Two AWG20 and two AWG26 wires, insulated with PTFE and held in a braided sleeve as far as this part, come up from a bending wrist, pass through an opening in a 2.5 mm aluminium sheet and turn up behind it to a plug on a circuit board. This part, 200 a year, keeps them from chafing on the opening's upper edge and stops the wrist's movement, 40° either way, from tugging at the plug. The opening is 12 mm wide with corners of 1.6 mm radius; measured from the middle of that edge, the board's near face lies 3.75 mm behind the sheet's mid-plane, its lower end is 17 mm up, and the plug sits on its far face, 3.3 mm to one side. The plug is fitted once the wires are through. On the sheet's front a rib slants over the edge on the plug's side; 1.9 mm above the edge it comes to 3.7 mm from the middle.

Chafing and pull can be handled by one small clip and a piece of lacing cord. A channel, 7.4 mm long, slips on the edge; its length stays within the 8.8 mm that is straight between the corners. The top of its front wall just touches the rib, so it is glued on 0.2 mm off the middle, away from the plug. The slot is 2.7 mm wide, which leaves 0.1 mm of glue on each face, and the walls are 1 mm thick with rounded outer corners for the wires to bend over.

On the board's side it carries an eye, 5 mm long with a 2.9 mm bore, for the bundle. The eye alone doesn't grip: two AWG20 wires with thin PTFE insulation, 1.27 mm each, take 2.54 mm side by side, and the AWG26 wires lie in the gaps beside them, so the slippery bundle has 0.36 mm of play and would slide until the plug took the pull. A lacing of 0.5 mm cord is therefore tied tightly round the wires, right against the eye's top, once the plug is in and with the wires above left a little slack; at about 3.5 mm across it can't pass the bore. The cord has a rubber finish, as waxed cord slips more easily on PTFE. The thicker 600 V insulation, 1.5 mm over each AWG20 wire, would need 3 mm and not go in. The eye then stands 3.7 mm behind the sheet's mid-plane and 2.5 − 0.2 = 2.3 mm to the plug's side, so the wires run nearly straight up to the plug and, with the lacing tied, any pull ends in the sheet. Printing in PA12 makes eye and channel in one piece with no tool, and nylon is kind to the insulation.

The part in CadQuery (millimetres):

```python
"""Edge guard. Keeps the wrist's wires off the edge of the sheet (the chassis), and its eye stops the lacing tied round them above it"""

import cadquery as cq

BOND = 0.1  # glue line under printed pieces
CHASSIS_T = 2.5
GUARD_LENGTH = 7.4
GUARD_WALL = 1
GUARD_EYE, GUARD_EYE_D, GUARD_EYE_Z = (-2.5, 3.7), 2.9, (0.5, 5.5)


def round_bar(d, z0, z1, at=(0, 0)):
    return cq.Workplane("XY", origin=(*at, z0)).circle(d / 2).extrude(z1 - z0)


guard = (
    cq.Workplane("XY", origin=(0, 0, 0.4))
    .box(GUARD_LENGTH, CHASSIS_T + 2 * (BOND + GUARD_WALL), 3)
    .edges("|X")
    .fillet(0.9)
    .union(round_bar(GUARD_EYE_D + 2 * (GUARD_WALL + BOND), *GUARD_EYE_Z, GUARD_EYE))
    .cut(round_bar(GUARD_EYE_D, -5, 10, GUARD_EYE))
    .cut(cq.Workplane("XY").box(20, CHASSIS_T + 2 * BOND, 10, centered=(True, True, False)))
)

result = guard
```
